A round floor robot of 0.75 kg runs into furniture at up to 0.2 m/s. This piece is the front half of its wall; it gives by 3 mm and springs back. Heights are from the floor, the front is toward −y, and the origin is under the body's centre.

The fixed white rear wall, radius 115 mm, z 11 to 57, leaning in 0.7°, starts at y 0. The bumper slides on a deck at z 50.6, beneath a skirt of radius 102 whose edge is at z 52.5, and past four fixed 5.5 mm posts at (±40, −86.5) and (±86, −41.5). Other fixed parts inside reach radius 109.5. Springs push it forward at z 20, 38° to each side, with 2 N at most. It carries a 46 by 11.5 mm window centred at z 26, with a 1.4 mm peg behind, and two 32 by 12 mm badges at its lower edge, 53° to each side. We need 100,000 a year.

White ABS, injection moulded, takes knocks and matches the rear wall. The wall is 2 mm thick, so its inside starts at radius 113 and leaves 3.4 mm for the 3 mm stroke. Its ends stop 3.6 mm short of the rear wall and lean with it, which leaves 0.6 mm when pressed.

An inward ledge carries the bumper. It is 1.6 mm thick in a 1.9 mm gap, so it slides without rattling much. Four slots 8.6 mm long go round the posts and stop it both ways. The front pair is 6 mm wide and guides; the side pair is 6.75 mm wide and only stops, because four close slots would bind with moulding scatter.

Window and badges sit in recesses at most 1 mm deep with 0.2 mm round them, which leaves at least 1 mm of wall behind. A 2.6 mm hole clears the window's peg. One slide forms the window's recess, another both ends. A low step along the foot and ribbed fields on the flanks are decoration.

The model, in CadQuery:

```python
"""Bumper."""

import math
import cadquery as cq

DRAFT = 0.7
SHUT_OFF = 3  # degrees, on edges along which the mould's halves shut on each other
WALL = 2  # outer shells
PLAY = 0.2  # round the window and the badges, on each side
WIDE_PLAY = 0.5  # of large spigots and of seats that lie far apart
BOSS_D = 5.5
BODY_R = 115
SKIRT_Z, RIM_Z, TOP_Z = 11, 57, 58  # lower edge of the white wall, top of its rim, top of the panels
RIM_R, RIM_EDGE, RIM_INNER_EDGE = 107.5, 1.5, 0.8
BUMPER_GAP = 3.6
BAND_H, BAND_STEP, BAND_ARC = 6, 0.3, 86  # the step along the foot of the bumper
PATCH = (32, 12)
PATCH_AZIMUTH = 53
PATCH_SUNK = 1
FLANK_Y, FLANK_Z, FLANK_CORNER = -52, 42, 6  # a raised field at each end of the bumper
RIB_AZIMUTH, RIB_PITCH, RIBS, RIB_W, RIB_H, RIB_Z = 66, 1.5, 14, 1.4, 0.25, 37  # its ribs run out at the lower edge
WINDOW, WINDOW_Z, WINDOW_CORNER = (46, 11.5), 26, 2.2
WINDOW_SUNK = 1
WINDOW_PEG_HOLE = 2.6
FRONT_DECK_Z = 50.6
PANEL_SCREWS = [(s * x, y) for x, y in ((40, -86.5), (86, -41.5)) for s in (1, -1)]
BUMPER_TRAVEL, LEDGE_R, LEDGE_Z = 3, 89.5, 52.2
FAR = 300  # beyond the whole body


def lean(height, draft=DRAFT):
    """How far a drafted face leans over that height."""
    return abs(height) * math.tan(math.radians(draft))


def wall_r(z):
    return BODY_R - lean(z - SKIRT_Z)


def profile_face(profile):
    """A polygon; a third number rounds that corner."""
    points = [p[:2] for p in profile]
    section = cq.Sketch().polygon(points + points[:1])
    for u, v, radius in [p for p in profile if len(p) == 3]:
        section = section.reset().vertices(cq.selectors.NearestToPointSelector((u, v, 0))).fillet(radius)
    return section.reset()


def spin(profile, arc=360):
    """Revolves (r, z) corners about the upright through the origin."""
    return cq.Workplane("XZ").placeSketch(profile_face(profile)).revolve(arc, (0, 0, 0), (0, 1, 0))


def window_prism(grow):
    width, height = [s + 2 * grow for s in WINDOW]
    outline = cq.Sketch().rect(width, height).vertices().fillet(WINDOW_CORNER + grow).reset()
    r = BODY_R - WINDOW_SUNK
    height = RIM_Z - SKIRT_Z
    core = cq.Solid.makeCone(r, r - lean(height), height, cq.Vector(0, 0, SKIRT_Z))
    return cq.Workplane("XZ", origin=(0, 0, WINDOW_Z)).placeSketch(outline).extrude(FAR / 2).cut(cq.Workplane(obj=core))


def window_peg_hole():
    return cq.Workplane("XZ", origin=WINDOW_BACK).circle(WINDOW_PEG_HOLE / 2).extrude(0.75 * WALL, both=True)


def patch_prism(grow):
    """It faces -y, and is open at the bumper's lower edge."""
    half, top = PATCH[0] / 2 + grow, SKIRT_Z + PATCH[1] + grow
    slant = lean(PATCH[1] / 2, SHUT_OFF)
    side = [(half + slant, SKIRT_Z), (half - slant, top, WINDOW_CORNER + grow)]
    outline = profile_face(side + [(-p[0], *p[1:]) for p in side[::-1]])
    r = BODY_R - PATCH_SUNK
    height = RIM_Z - SKIRT_Z
    core = cq.Solid.makeCone(r, r + lean(height), height, cq.Vector(0, 0, SKIRT_Z))
    return cq.Workplane("XZ").placeSketch(outline).extrude(BODY_R + 8).cut(cq.Workplane(obj=core))


WINDOW_BACK = (0, WINDOW_SUNK - wall_r(WINDOW_Z), WINDOW_Z)


def flank_fields():
    outline = profile_face([(FLANK_Y - lean(FLANK_Z - SKIRT_Z), SKIRT_Z), (0, SKIRT_Z), (0, FLANK_Z), (FLANK_Y, FLANK_Z, FLANK_CORNER)])
    skin = spin([(BODY_R - 1, SKIRT_Z), (BODY_R + BAND_STEP, SKIRT_Z), (wall_r(RIM_Z) + BAND_STEP, RIM_Z), (wall_r(RIM_Z) - 1, RIM_Z)])
    fields = cq.Workplane("YZ").placeSketch(outline).extrude(FAR / 2, both=True).intersect(skin)
    for s in (1, -1):
        ribs = (
            cq.Workplane("XY", origin=(0, 0, SKIRT_Z))
            .polarArray(BODY_R + BAND_STEP + RIB_H - WALL / 2, s * RIB_AZIMUTH - 90, s * RIB_PITCH, RIBS, fill=False)
            .rect(WALL, RIB_W)
            .extrude(RIB_Z - SKIRT_Z, taper=DRAFT)
        )
        fields = fields.union(ribs)
    return fields


under = RIM_Z - WALL
band_z = SKIRT_Z + BAND_H
bumper = spin([(BODY_R - WALL, SKIRT_Z), (BODY_R, SKIRT_Z), (wall_r(RIM_Z), RIM_Z, RIM_EDGE), (RIM_R + 0.1, RIM_Z, RIM_INNER_EDGE), (RIM_R, LEDGE_Z, 0.5), (LEDGE_R, LEDGE_Z), (LEDGE_R, FRONT_DECK_Z),
               (RIM_R + WALL - 0.1, FRONT_DECK_Z, 0.5), (RIM_R + WALL, under, 0.5), (wall_r(under) - WALL, under, 0.5)])
bumper = bumper.union(flank_fields())
rear = cq.Workplane("XY", origin=(0, FAR / 2 - BUMPER_GAP, SKIRT_Z)).rect(FAR, FAR).extrude(TOP_Z - SKIRT_Z, taper=DRAFT)
bumper = bumper.cut(rear)
band = spin([(BODY_R - 1, SKIRT_Z), (BODY_R + BAND_STEP, SKIRT_Z), (wall_r(band_z) + BAND_STEP, band_z - BAND_STEP), (BODY_R - 1, band_z + 1)], BAND_ARC)
bumper = bumper.union(band.rotate((0, 0, 0), (0, 0, 1), -90 - BAND_ARC / 2))
bumper = bumper.cut(window_prism(PLAY)).cut(window_peg_hole())
for s in (1, -1):
    bumper = bumper.cut(patch_prism(PLAY).rotate((0, 0, 0), (0, 0, 1), s * PATCH_AZIMUTH))
# slots for the front panel's bosses: the front pair guides, the wider pair at the sides only stops
for pair, play in ((PANEL_SCREWS[:2], WIDE_PLAY), (PANEL_SCREWS[2:], 2.5 * WIDE_PLAY)):
    slots = (
        cq.Workplane("XY", origin=(0, 0, FRONT_DECK_Z))
        .pushPoints([(x, y - BUMPER_TRAVEL / 2) for x, y in pair])
        .slot2D(BOSS_D + BUMPER_TRAVEL + 0.1, BOSS_D + play, 90)
        .extrude(LEDGE_Z - FRONT_DECK_Z)
    )
    bumper = bumper.cut(slots)

result = bumper
```
